Two copper bars leave a welding transformer's low-voltage coil side by side. One is wound firmly into the coil; the other hangs from its last turn and must be braced from the first.

- The bars are 20 wide and 4 thick, with centres 28 apart. The lower face of the fixed bar is 8 above the upper face of the loose one.
- Each bar has a 5.5 hole on its centre line for an M5 screw, both in one line across the bars.
- 5.5 V lies between the bars, which must stay insulated from each other.
- Pulses of 3,000 A push them apart with about 6 N for each 100 mm of length. Bolting cables to the bars adds hand forces.
- The bars get warm. 300 a year.

The simplest brace is a block that fills the step between the bars: one bar is screwed to its top, the other to its underside. That makes it 8 thick, with holes at ±14.

At 5.5 V almost any insulator will do, so stiffness and warmth decide. Phenolic laminate doesn't creep under a screw head as a soft plastic would, and it comes as strip of the right thickness. It is sawn to 52 x 20 and drilled in a jig, with no milling.

The bars span 48 over their outer edges, so 52 supports their full width. The holes are 6 mm for M5. The bars come out of a wound coil and won't sit exactly 28 apart, so the play lets the cleat go on without straining the last turn.

The model, in build123d:

```python
"""Bar cleat. Braces the loose bar from the fixed one, which is wound in; so the last turn stays tight. z = 0 is its underside, which lies on the loose bar."""

from build123d import *

SIDES = (-1, 1)  # left, right
LOOSE_M5 = 6
SECONDARY_T = 8
TERMINAL_BAR_Y = 14
CLEAT_W = 20
CLEAT_L = 52
RISING, SINKING = (Align.CENTER, Align.CENTER, Align.MIN), (Align.CENTER, Align.CENTER, Align.MAX)


def drill(places, d, depth):
    with Locations(*places):
        Cylinder(d / 2, depth, align=SINKING, mode=Mode.SUBTRACT)


def slab(w, h, z0, z1, x=0, y=0, mode=Mode.ADD):
    with Locations((x, y, z0)):
        Box(w, h, z1 - z0, align=RISING, mode=mode)


with BuildPart() as cleat:
    slab(CLEAT_L, CLEAT_W, 0, SECONDARY_T)
    drill([(side * TERMINAL_BAR_Y, 0, SECONDARY_T) for side in SIDES], LOOSE_M5, SECONDARY_T)

result = cleat.part
```
